This panel covers the lower right flank of a robot vacuum cleaner, behind the sliding bumper. It is plum coloured and always in view.

Datum: the robot's centre axis at floor level. View the flank square on, 105° round from the nose. Places are (mm toward the tail, height, distance out).
- Outer surface turned about the centre axis, in tangent arcs: R200 centred at radius 73.1, height −50; R66 at 129.8, 71.5; R90 at 105.8, 71.5. They change at slopes of 25° and 90° and end at 123°.
- Upper edge: a silver band, edged in plan by R847 about a point 700 left and 28 ahead.
- Front edge: starts 98 right and 4.75 ahead, and runs outward and 25° forward.
- Band screw seats: (24, 117, 161), (64, 98, 164), (82, 67.5, 163).
- Inner-wall screw seats: (−70, 95, 168), (−70, 52, 170), (20, 52, 182.5).
- All screws are 2.2 mm.
- Trim strip: 2 mm pegs at −70, 0 and 70, height 68.
- 30,000 a year.

The panel needs a clean painted face, six hidden fixings and three peg holes. I mould it in ABS, which paints well, with a 3 mm wall that follows the given surface.

Everything points along the viewing direction, 105° from the nose. Bosses and peg holes then all release with the mould's own travel and need no slides.

The bosses are 5 mm across with 1.75 mm pilots for the 2.2 mm screws. The three toward the band are 11 mm long and the three for the inner wall 7 mm, which brings each to its seat.

Only the middle peg hole is round, at 2.1 mm, so it alone locates the strip. The outer two are slots of 3 × 2.1 mm. They hold the strip's height but let its length vary, where three round holes would fight over it.

I leave 0.3 mm to the band's edge. A narrow flat along the bottom rim gives the gate a hidden place.

The model, in CadQuery:

```python
"""Right rear cheek.

The origin is the brief's datum: the nose points to -y, the robot's left is +x, and z is up.
The left cheek is built first, and mirrored at the end.
"""

import math
import cadquery as cq

WALL = 3.0
LEAST_DRAFT = 0.6
GAP = 0.3  # between two moulded pieces
SMALL_BOSS = 5.0
SMALL_PILOT = 1.75
CROWN = 154.5
PROFILE = ((800, 7), (200, 25), (66, 90), (90, 123))  # radius, and the slope at which the arc ends
BELT_Z = 71
SPINE = -WALL  # the inside of the cheek's wall, as an offset from the outer surface
LINING = SPINE - WALL
EDGE_CENTRE = (-700, -28)  # the band's edges are arcs about this point
BAND_IN, BAND_OUT = 98, 147
LAP = 4.5
LIP_DEPTH, LIP_EDGE = LINING + 0.8, BAND_OUT + LAP + 1  # the band's lip under the cheek
RIM_LAND = 0.8  # a flat on the rim, for the gate
SEAM_Y, SEAM_SWEEP = -7, 25
BUMP = 4.0
SEAM_GAP = BUMP + 0.5
REAR_BAND_PULL = (147, 42)  # bearing and rise of the mould's travel
STRIP_Z = 68
STRIP_BEARING = 105
STRIP_PEGS = (-70, 0, 70)
PEG_HOLE, PEG_SLOT = 2.1, 3  # the middle peg locates the strip, the outer two lie in slots
BAND_SCREWS = (128, 152, 176)  # angles along the arch
LUG_REACH, BAND_BOSS = 5, 11  # reach of the lug, length of the boss
LINER_SCREWS = ((-70, 95), (-70, 52), (20, 52))
LINER_BOSS = 7


def sin(degrees):
    return math.sin(math.radians(degrees))


def cos(degrees):
    return math.cos(math.radians(degrees))


def tan(degrees):
    return math.tan(math.radians(degrees))


def facing(bearing, rise=0):
    """A plane through the robot's axis that looks out at a bearing from the nose, toward the left."""
    return cq.Plane(
        (0, 0, 0),
        (cos(bearing), sin(bearing), 0),
        (sin(bearing) * cos(rise), -cos(bearing) * cos(rise), sin(rise)),
    )


def arcs(offset):
    """Start, middle and end (radius, z) of each arc of the profile, so far outside it."""
    r, z, start, out = 0, CROWN, 0, []
    for radius, end in PROFILE:
        r, z = r - radius * sin(start), z - radius * cos(start)
        out.append([(r + (radius + offset) * sin(a), z + (radius + offset) * cos(a)) for a in (start, (start + end) / 2, end)])
        r, z, start = r + radius * sin(end), z + radius * cos(end), end
    return out


def outline(curves):
    """The arcs, drawn on the robot's right so that the revolved seam stays clear of the left cheek."""
    sketch = cq.Workplane(cq.Plane((0, 0, 0), (-1, 0, 0), (0, 1, 0))).moveTo(*curves[0][0])
    for _, middle, end in curves:
        sketch = sketch.threePointArc(middle, end)
    return sketch


def dome(offset):
    """All that lies inside the skin's offset surface. Its rim runs on square to the surface, inward."""
    curves = arcs(offset)
    rim, reach = curves[-1][-1], -12 - offset
    toe = (rim[0] + reach * sin(PROFILE[-1][1]), rim[1] + reach * cos(PROFILE[-1][1]))
    return outline(curves).lineTo(*toe).lineTo(0, toe[1]).close().revolve(360, (0, 0, 0), (0, 1, 0))


def skin(outer, inner):
    """The wall between two offsets of the profile."""
    inside = arcs(inner)
    sketch = outline(arcs(outer)).lineTo(*inside[-1][-1])
    for start, middle, _ in reversed(inside):
        sketch = sketch.threePointArc(middle, start)
    return sketch.close().revolve(360, (0, 0, 0), (0, 1, 0))


def on_skin(path, offset):
    """Where a path from inside meets the skin's offset surface."""
    def depth(p):
        r, z, low, radial = 0, CROWN, 0, math.hypot(p.x, p.y)
        for radius, high in PROFILE:
            r, z = r - radius * sin(low), z - radius * cos(low)
            if (radial - r) * cos(high) < (p.z - z) * sin(high) or high == PROFILE[-1][1]:
                return math.hypot(radial - r, p.z - z) - radius
            r, z, low = r + radius * sin(high), z + radius * cos(high), high

    near, far = 0, 260
    while far - near > 1e-6:
        middle = (near + far) / 2
        if depth(path(middle)) > offset:
            far = middle
        else:
            near = middle
    return path(near)


def edge_x(edge, y):
    return EDGE_CENTRE[0] + math.sqrt((edge - EDGE_CENTRE[0]) ** 2 - (y - EDGE_CENTRE[1]) ** 2)


def on_arch(edge, offset, angle):
    """A point of the left flank on a line that runs with the band's edges: the angle is 0 at the nose and 180 at the tail."""
    y, z = -cos(angle), 0.6 * sin(angle)
    return on_skin(lambda t: cq.Vector(edge_x(edge, t * y), t * y, BELT_Z + t * z), offset)


def inboard(edge):
    """All that lies to the right of a line that runs with the left band's edges."""
    return (
        cq.Workplane("XY", origin=(0, 0, -150))
        .moveTo(edge_x(edge, -330), -330)
        .threePointArc((edge_x(edge, 0), 0), (edge_x(edge, 330), 330))
        .lineTo(-330, 330)
        .lineTo(-330, -330)
        .close()
        .extrude(450)
    )


def band_seats():
    """The ends of the bosses that take the rear band's screws."""
    pull, axis, found = facing(*REAR_BAND_PULL).zDir, facing(STRIP_BEARING).zDir, []
    for angle in BAND_SCREWS:
        root = on_arch(LIP_EDGE, LIP_DEPTH, angle)
        along = on_arch(LIP_EDGE, LIP_DEPTH, angle + 1) - on_arch(LIP_EDGE, LIP_DEPTH, angle - 1)
        out = along.cross(pull).normalized()
        out = out * math.copysign(1, out.x)
        start = root + out * LUG_REACH + axis * BAND_BOSS - pull * 60
        end = on_skin(lambda t: start + pull * t, SPINE) - axis * BAND_BOSS
        found.append(cq.Plane(end, axis - pull * (1 / pull.dot(axis)), axis))
    return found


def liner_seats():
    """The ends of the bosses by which the left rear cheek carries its liner."""
    pull, found = facing(STRIP_BEARING), []
    for spot in LINER_SCREWS:
        start = pull.toWorldCoords(spot)
        end = on_skin(lambda t: start + pull.zDir * t, SPINE) - pull.zDir * LINER_BOSS
        found.append(cq.Plane(end, pull.xDir, pull.zDir))
    return found


def skin_boss(seat, length, core):
    """A boss on the inside of a band or cheek."""
    height, depth = length + 8, length - 0.2
    post = cq.Solid.makeCone(SMALL_BOSS / 2, SMALL_BOSS / 2 + height * tan(LEAST_DRAFT), height)
    pilot = cq.Solid.makeCone(SMALL_PILOT / 2, SMALL_PILOT / 2 - depth * tan(LEAST_DRAFT), depth)
    return (
        cq.Workplane(obj=post.moved(seat.location))
        .cut(cq.Workplane(obj=pilot.moved(seat.location)))
        .intersect(core)
    )


# The face of the side seam looks into the gap
seam = cq.Plane(
    (BAND_IN, SEAM_Y + SEAM_GAP / 2, 0),
    (cos(SEAM_SWEEP), -sin(SEAM_SWEEP), 0),
    (-sin(SEAM_SWEEP), -cos(SEAM_SWEEP), 0),
)
rim_z = arcs(0)[-1][-1][1]

piece = (
    skin(0, SPINE)
    .cut(inboard(BAND_OUT + GAP))
    .cut(cq.Workplane(seam).rect(900, 900).extrude(400))
    .cut(cq.Workplane("XY").rect(900, 900).extrude(round(rim_z + RIM_LAND, 1)))
)

# for the strip's pegs
pegs = (
    cq.Workplane(facing(STRIP_BEARING))
    .workplane(offset=170)
    .pushPoints([(x, STRIP_Z) for x in STRIP_PEGS if x])
    .slot2D(PEG_SLOT, PEG_HOLE)
    .moveTo(0, STRIP_Z)
    .circle(PEG_HOLE / 2)
    .extrude(30)
)
piece = piece.cut(pegs)

core = dome(SPINE + 1)
for seat in band_seats():
    piece = piece.union(skin_boss(seat, BAND_BOSS, core))
for seat in liner_seats():
    piece = piece.union(skin_boss(seat, LINER_BOSS, core))

result = piece.mirror("YZ")
```
